A cap is wanted for the rear end of a servo motor. It protects the encoder and comes off for service. Measure from its seat on the encoder housing, z rearward.

- Housing: bore 47.5 mm, sealed by a 1.5 mm O-ring on the cap's side of the joint; M3 threads at (±24, ±15). Button heads are 5.7 mm across and must be reachable from behind.
- Encoder: 35 mm across, ends at z 12.6.
- Its lead leaves the back, loops as far as z 27 and returns forward beside the encoder, out to y 20. It must not be pinched as the cap goes on.
- Body section in front: 55 mm square with stepped corners, to be continued.
- Splashes, dust, 105 °C, knocks in handling.
- 20,000 a year.

The lead decides the inside. A round room would do for the encoder, but the lead returns on one side, so the room is an oval of at most 39 × 42.5 mm, closed by a 2.5 mm end. Its mouth flares at 45° to a circle, 45 mm across as cast and 44.2 mm once the spigot's end is turned, which gathers the lead instead of trapping it.

Outside, a 2.5 mm flange follows the body's section. The cap on it is cross-shaped: narrow enough at the four corners for the screw heads and a straight key, with a ridge on each side where the room bulges. The cover stands 32 mm behind its seat.

It is die-cast in A380, drawn in one direction with no slide, since every face leans toward the end or the seat. Only the seat face and the spigot are turned. The spigot is 47.44 mm across and 5 mm long, with an O-ring groove that gives the 1.5 mm cord 1.2 mm of room, a 20 % squeeze. The flange is then drilled.

The part in CadQuery (millimetres):

```python
"""Encoder cover."""

import cadquery as cq

COVER_Z = 142.5
END_Z = 174.5
FRAME = 55
LEDGE = 19.2  # half the width of a flat
CHANNEL_R = 4
EDGE_R = 1.5
SEAM = 0.6  # bevel at each joint
DRAFT = 1
CORE_DRAFT = 2
STOCK = 0.4  # machining stock
LEAD_IN = 0.4
CLEAR = {2: 2.2, 2.5: 2.9, 3: 3.4}
SCREW_OUT, SCREW_ASIDE = 24, 15
COVER_SCREW_AT = [(i * SCREW_OUT, k * SCREW_ASIDE) for i, k in ((1, 1), (-1, 1), (-1, -1), (1, -1))]
SEAT_D, SEAT_L, SEAT_PLAY = 47.5, 5, 0.06  # sealed spigots in the encoder housing
GLAND_DEPTH = 1.2
GLAND_W = 2
GLAND_FROM = 1.5
COVER_FLANGE = 2.5
COVER_WING = (18, 26.3)  # half sizes
COVER_RIDGE = (24.6, 9, 11.5)  # height, half width at its crest and at its foot
COVER_ROOM, COVER_END, COVER_MOUTH = (39, 42.5), 2.5, 45  # the flared mouth gathers the harness
COVER_L = END_Z - COVER_Z


def outline(corners):
    """A polygon of (x, y, corner radius), anticlockwise."""
    points = [corner[:2] for corner in corners]
    sketch = cq.Sketch().polygon(points + points[:1])
    for x, y, radius in corners:
        sketch = sketch.vertices(cq.selectors.NearestToPointSelector((x, y, 0))).fillet(radius).reset()
    return sketch


def body_corners():
    """The square with its four corner channels, three corners a quadrant."""
    half = FRAME / 2
    corners, quadrant = [], [(half, LEDGE, EDGE_R), (LEDGE, LEDGE, CHANNEL_R), (LEDGE, half, EDGE_R)]
    for _ in range(4):
        corners += quadrant
        quadrant = [(-y, x, radius) for x, y, radius in quadrant]
    return corners


def sealed_spigot():
    """A spigot with an O-ring groove, hanging from the face at z = 0."""
    radius, floor = (SEAT_D - SEAT_PLAY) / 2, SEAT_D / 2 - GLAND_DEPTH
    points = [(0, 0), (radius, 0), (radius, -GLAND_FROM), (floor, -GLAND_FROM), (floor, -GLAND_FROM - GLAND_W),
              (radius, -GLAND_FROM - GLAND_W), (radius, -SEAT_L + LEAD_IN), (radius - LEAD_IN, -SEAT_L),
              (0, -SEAT_L)]
    return cq.Workplane("XZ").polyline(points).close().revolve(360, (0, 0, 0), (0, 1, 0))


def drafted(corners, height, angle, z=0.0):
    """An outline raised from z, with its sides leaning in."""
    return cq.Workplane("XY", origin=(0, 0, z)).placeSketch(outline(corners)).extrude(height, taper=angle)


def cover_room():
    start = cq.Workplane("XY", origin=(0, 0, -SEAT_L - STOCK))
    mouth = start.circle(COVER_MOUTH / 2).extrude(SEAT_L, taper=45)
    return (
        cq.Workplane("XY", origin=(0, 0, -SEAT_L - STOCK))
        .slot2D(COVER_ROOM[1], COVER_ROOM[0], 90)
        .extrude(SEAT_L + STOCK + COVER_L - COVER_END, taper=1.6)
        .faces(">Z").edges().fillet(1.5)
        .union(mouth)
    )


def cover_shell():
    (wing_x, wing_y), (ridge, crest, foot) = COVER_WING, COVER_RIDGE
    side = [(wing_x, -wing_y, 2), (wing_x, -foot, 3), (ridge, -crest, 2), (ridge, crest, 2), (wing_x, foot, 3), (wing_x, wing_y, 2)]
    flange = drafted(body_corners(), COVER_FLANGE, CORE_DRAFT).faces(">Z").edges().chamfer(SEAM)
    dome = (
        drafted(side + [(-x, -y, radius) for x, y, radius in side], COVER_L - COVER_FLANGE, DRAFT, COVER_FLANGE)
        .faces(">Z").edges().fillet(1)
    )
    body = flange.union(dome)
    flange_top = body.faces("|Z").faces(">Z[-2]").val()
    body = body.newObject(flange_top.innerWires()[0].Edges()).fillet(0.5)
    return body.union(sealed_spigot()).cut(cover_room())


screw_holes = cq.Workplane("XY").pushPoints(COVER_SCREW_AT).circle(CLEAR[3] / 2).extrude(COVER_FLANGE)
cover = cover_shell().cut(screw_holes)

result = cover
```
